- End cap of a battery's control unit, where five data cables of different thickness enter through glands: one M25, one M20, three M16. IP55.
- Datum: end wall's outer face (z = 0), centre line (x = 0), lower rim (y = 0).
- The hood is 372 x 172 and ends at z = 20; the cap's face should be at z = 35.
- End wall opening: 180 x 89, centred at y = 83.5. Gland nuts must fit inside it. A 4.5 foam ring round it should be pressed to 3.
- M4 threads at z = 29: (±147, 9), (0, 159.5), (±147, 159.5). They are in two rails, 344 long, which take up y = 0 to 22 and y = 146.5 to 168.5 from the end wall out to z = 29.
- A tongue of the module below, 246 wide, rises 15 into the cap's lower edge.
- Glands stand up to 34 high and should hardly stick out.
- 20,000 a year, -10 to +50 °C.

Tall glands that should hardly stick out call for a deep recess. I sink one of 196 x 105 mm by 29 mm, so its floor is at z = 6 and the tallest gland ends 5 mm beyond the face. The floor is 3 mm thick. Its back therefore lies at z = 3 and presses the foam ring directly, with no separate collar.

The foam pushes in the middle, but the screws sit far out. Horizontal ribs, 22 mm high, run outward from the recess, and lower upright ribs at x = ±147 lead on toward the screws. They stop short of the rails, so the 3 mm face alone carries the thrust over the last 9 to 10 mm to the screws' bosses. Thin ribs keep sink marks off the face.

The gland holes are staggered in a 35 x 21 mm grid, which leaves room for the nuts. The M25 is at x = -70, where the corners of its nut clear the opening by about 1.5 mm. The M20's nut must be left with a flat upward, 2 mm below the opening's edge; a corner there would touch it.

The lower edge is notched for the tongue, with 0.8 mm at each side. The shell is moulded in flame-retardant PC-ABS with 3 mm walls.

The part in CadQuery (millimetres):

```python
"""Data cover. The left cap: a deep recess with five glands; its back seals on the end wall."""

from math import radians, tan
import cadquery as cq

DEPTH = 372
CORNER_R = 10
CONTROL_H = 172
SHEET = 1.21
WALL = 3
ROOT_R = 0.8
DRAFT = 1
FINE_DRAFT = 0.6
INSIDE_R = 1.2  # where two walls of a moulding meet
CLEAR = {3: 3.4, 4: 4.5, 5: 5.5, 6: 6.6, 8: 9}  # clearance holes by thread
COVER_DEPTH, JOINT_GAP = 35, 0.4
BOX_Y = DEPTH / 2
RAIL_W = 29
RAIL_H = 22
LEFT_SCREW_Y, LEFT_SCREW_Z = 147, 9
LEFT_LOW = [(s * LEFT_SCREW_Y, LEFT_SCREW_Z) for s in (-1, 1)]
TONGUE_W = 246
TONGUE_H = 15
TONGUE_R = 3
RIB_T = 1.8
RIB_H = 8
CAP_DEPTH = 15
TOP_RAIL_DROP = 3.5
RECESS_W, RECESS_H, RECESS_R, RECESS_EDGE_R, RECESS_Z, RECESS_DEPTH = 196, 105, 2.5, 1.5, 83.5, 29  # the data cover's recess
RECESS_FACE = COVER_DEPTH - RECESS_DEPTH
DATA_SCREWS = LEFT_LOW + [(s * LEFT_SCREW_Y, CONTROL_H - TOP_RAIL_DROP - LEFT_SCREW_Z) for s in (-1, 0, 1)]
DATA_RIB_SPAN, DATA_RIB_H = 93, 22  # carry the gasket's thrust out to the screws
DATA_GLAND_Z, DATA_GLAND_PITCH, DATA_GLAND_STEP = 92, 35, 21
DATA_GLAND_GRID = {25: [(-2, 0)], 20: [(-1, 1)], 16: [(0, 0), (1, 0), (-1, -1)]}  # column and row, by thread
DATA_GLANDS = {size: [(i * DATA_GLAND_PITCH, DATA_GLAND_Z + j * DATA_GLAND_STEP) for i, j in spots] for size, spots in DATA_GLAND_GRID.items()}
GLAND_PLAY = 0.3


def block(length, width, r, z0, z1, draft=0, at=(0, 0)):
    """A rounded block that has its full size at z0 and narrows by the draft toward z1."""
    plan = cq.Sketch().rect(length, width)
    if r:
        plan = plan.vertices().fillet(r)
    plane = cq.Plane((*at, z0), (1, 0, 0), (0, 0, z1 - z0))
    return cq.Workplane(plane).placeSketch(plan).extrude(abs(z1 - z0), taper=draft)


def turned(*profile, at=(0, 0)):
    """A body of revolution about z, from (radius, z) corners."""
    return cq.Workplane("XZ", origin=(*at, 0)).polyline(profile).close().revolve(360, (0, 0), (0, 1))


def peg(d, z0, z1, draft=0, at=(0, 0)):
    """A round boss or core that has its full size at z0."""
    return turned((0, z0), (d / 2, z0), (d / 2 - abs(z1 - z0) * tan(radians(draft)), z1), (0, z1), at=at)


def recess_edges(z):
    """Selects the edges round the recess, inside or outside, at the height z."""
    x, y = RECESS_W / 2 + 2 * WALL, RECESS_H / 2 + 2 * WALL
    return cq.selectors.BoxSelector((-x, RECESS_Z - y, z - 0.01), (x, RECESS_Z + y, z + 0.01))


def holes(d, points, reach=10):
    """Round punches along z that reach equally far to both sides of z = 0."""
    return cq.Workplane("XY").pushPoints(points).circle(d / 2).extrude(reach, both=True)


def countersink(d, at, face):
    """A seat for an ISO 10642 screw whose head lies flush with the face."""
    head, bore = 1.12 * d, CLEAR[d] / 2
    return turned((0, face + 1), (head, face + 1), (head, face), (bore, face - head + bore), (bore, face - 10), (0, face - 10), at=at)


def pair(x=0, y=0, about=(0, 0)):
    return [(about[0] - x, about[1] - y), (about[0] + x, about[1] + y)]


def wrap(height, depth, inset=0):
    """The plan of an end cover, with both rounded corners and drafted sides, carried through the height."""
    edge, face, rim = BOX_Y - inset, COVER_DEPTH - inset, COVER_DEPTH - depth
    lean = (face - rim) * tan(radians(FINE_DRAFT))
    return (
        cq.Workplane("XZ")
        .polyline([(-edge, rim), (edge, rim), (edge - lean, face), (lean - edge, face)])
        .close()
        .extrude(-height)
        .edges("|Y and >Z")
        .fillet(CORNER_R - inset)
    )


def elevation(top, depth, notch=False):
    """The drafted upper and lower edges of an end cover, with the notch that interlocks the tiers."""
    side, slot = BOX_Y + 5, TONGUE_W / 2 + 2 * JOINT_GAP
    lower = [(-slot, JOINT_GAP), (-slot, TONGUE_H + JOINT_GAP), (slot, TONGUE_H + JOINT_GAP), (slot, JOINT_GAP)] if notch else []
    start = (-side, JOINT_GAP)
    outline = cq.Sketch().polygon([start, *lower, (side, JOINT_GAP), (side, top), (-side, top), start])
    if notch:
        outline = outline.vertices(cq.selectors.BoxSelector((-BOX_Y, 0, -1), (BOX_Y, top, 1))).fillet(TONGUE_R)
    return cq.Workplane("XY", origin=(0, 0, COVER_DEPTH - depth)).placeSketch(outline).extrude(depth + 1, taper=FINE_DRAFT)


def cover_rib(length, at, along, height=RIB_H):
    """A drafted rib with root radii behind a cover's face."""
    root, foot = RIB_T / 2, RIB_H / 2
    tip = root - height * tan(radians(DRAFT))
    section = (
        cq.Sketch()
        .polygon([(-foot, -WALL), (foot, -WALL), (foot, 0), (root, 0), (tip, height), (-tip, height), (-root, 0), (-foot, 0), (-foot, -WALL)])
        .vertices(cq.selectors.BoxSelector((-RIB_T, -0.1, -1), (RIB_T, 0.1, 1)))
        .fillet(ROOT_R)
    )
    plane = cq.Plane((*at, COVER_DEPTH - WALL), (along[1], -along[0], 0), (*along, 0))
    return cq.Workplane(plane).placeSketch(section).extrude(length / 2, both=True)


def control_cap():
    """The cap's shell, open at the back and below, with the notch for the tongue."""
    room = (
        wrap(CONTROL_H, CAP_DEPTH, WALL)
        .intersect(elevation(CONTROL_H - WALL, CAP_DEPTH))
        .faces(">Y")
        .edges("not <Z")
        .fillet(INSIDE_R)
    )
    return (
        wrap(CONTROL_H + 1, CAP_DEPTH)
        .intersect(elevation(CONTROL_H, CAP_DEPTH, notch=True))
        .faces(">Y")
        .edges("not <Z")
        .fillet(2 * SHEET)
        .cut(room)
    )


middle, back = (0, RECESS_Z), RECESS_FACE - WALL

ribs = cq.Workplane("XY")
for p in pair(y=DATA_RIB_SPAN / 2, about=middle):
    ribs = ribs.union(cover_rib(DEPTH, p, (1, 0), DATA_RIB_H))
for p in pair(LEFT_SCREW_Y, about=middle):
    ribs = ribs.union(cover_rib(2 * (RECESS_Z - RAIL_H - 1), p, (0, 1), DATA_RIB_H / 2))
envelope = wrap(CONTROL_H, CAP_DEPTH - 1, 1).union(
    block(DEPTH - 4 * WALL, CONTROL_H, 0, COVER_DEPTH - CAP_DEPTH + 1, 0, 45, middle)
)
ribs = ribs.intersect(envelope).cut(block(RECESS_W + WALL, RECESS_H + WALL, 0, 0, COVER_DEPTH, at=middle))

part = (
    control_cap()
    .union(block(RECESS_W + 2 * WALL, RECESS_H + 2 * WALL, RECESS_R + WALL, COVER_DEPTH - 1, back, DRAFT, middle))
    .cut(block(RECESS_W, RECESS_H, RECESS_R, COVER_DEPTH, RECESS_FACE, DRAFT, middle))
    .edges(recess_edges(COVER_DEPTH))
    .fillet(RECESS_EDGE_R)
    .edges(recess_edges(COVER_DEPTH - WALL) + recess_edges(RECESS_FACE))
    .fillet(INSIDE_R)
    .union(ribs)
)
for p in DATA_SCREWS:
    part = part.union(peg(2.6 * 4, COVER_DEPTH - 1, RAIL_W, DRAFT, p)).cut(countersink(4, p, COVER_DEPTH))
for thread, points in DATA_GLANDS.items():
    part = part.cut(holes(thread + GLAND_PLAY, points))  # gland holes M25, M20 and M16

result = part
```
